On the tail of a servo motor's shaft, this part keeps the angle sensor's rotor 9.6 mm behind the brake hub and passes on the clamping force of an M8 × 1 nut, about 5 kN. Taking the hub's rear face as datum, the hub has a 14 mm bore with a 5 mm keyway, the shaft's 14 mm seat ends 1 mm inside it, and from there the shaft is 9.5 mm across; the sensor's rotor has a 9.52 mm bore and is 20 mm outside, which is also the room here. It turns at up to 7,000 rpm, and 5,000 are needed a year.

The spacer must press on the hub, not on the shaft's shoulder, and the hub's face only begins at 14 mm diameter. An outside of 17 mm with 0.3 mm chamfers leaves a contact ring from 14 to 16.4 mm. Less the keyway, that is about 51 mm², so 5 kN gives 98 MPa, which free-cutting steel carries. It also stays below the sensor rotor's 20 mm.

The bore is 9.6 mm, 0.1 mm over the shaft, so it slides on easily and the two end faces alone set its position.

It is a plain ring, turned from 11SMnPb30 bar. Both ends are faced, because a face out of square would bend the clamped row and make the sensor's rotor wobble. Blackening gives light protection against rust.

CAD program (OpenSCAD, mm):

```openscad
// Resolver spacer.

$fn = 96;

FRONT_L = 47;
HOUSING_L = 83;
SHIELD_L = 17;
GASKET_GAP = 0.8;
HOUSING_Z = FRONT_L;
SHIELD_Z = HOUSING_Z + HOUSING_L;
CASE_Z = SHIELD_Z + SHIELD_L + GASKET_GAP;
DOME_END = 28;
BRAKE_L = 22;
BRAKE_Z = SHIELD_Z + DOME_END;
ARMATURE_T = 4;
BRAKE_GAP = 0.3;
BRAKE_SPRING_T = 0.5;
HUB_FLANGE_T = 5.2;
ARMATURE_Z = BRAKE_Z + BRAKE_L;
BRAKE_SPRING_Z = ARMATURE_Z + ARMATURE_T;
HUB_END_Z = BRAKE_SPRING_Z + BRAKE_GAP + BRAKE_SPRING_T + HUB_FLANGE_T;
WELL_FLOOR = 67.5;
RESOLVER_L = 16;
CLEAT_HEEL = 0.3;
RESOLVER_Z = CASE_Z + WELL_FLOOR + CLEAT_HEEL - RESOLVER_L;
SPACER_D = 17;
SPACER_BORE = 9.6;
SPACER_L = RESOLVER_Z - HUB_END_Z;
SPACER_EDGE = 0.3;

// The half section of a plain ring, with its four edges chamfered.
module ring_section(bore, outside, start, end, edge) {
    polygon([
        [bore / 2, start + edge],
        [bore / 2 + edge, start],
        [outside / 2 - edge, start],
        [outside / 2, start + edge],
        [outside / 2, end - edge],
        [outside / 2 - edge, end],
        [bore / 2 + edge, end],
        [bore / 2, end - edge]
    ]);
}

module spacer() {
    rotate_extrude()
        ring_section(SPACER_BORE, SPACER_D, 0, SPACER_L, SPACER_EDGE);
}

spacer();
```
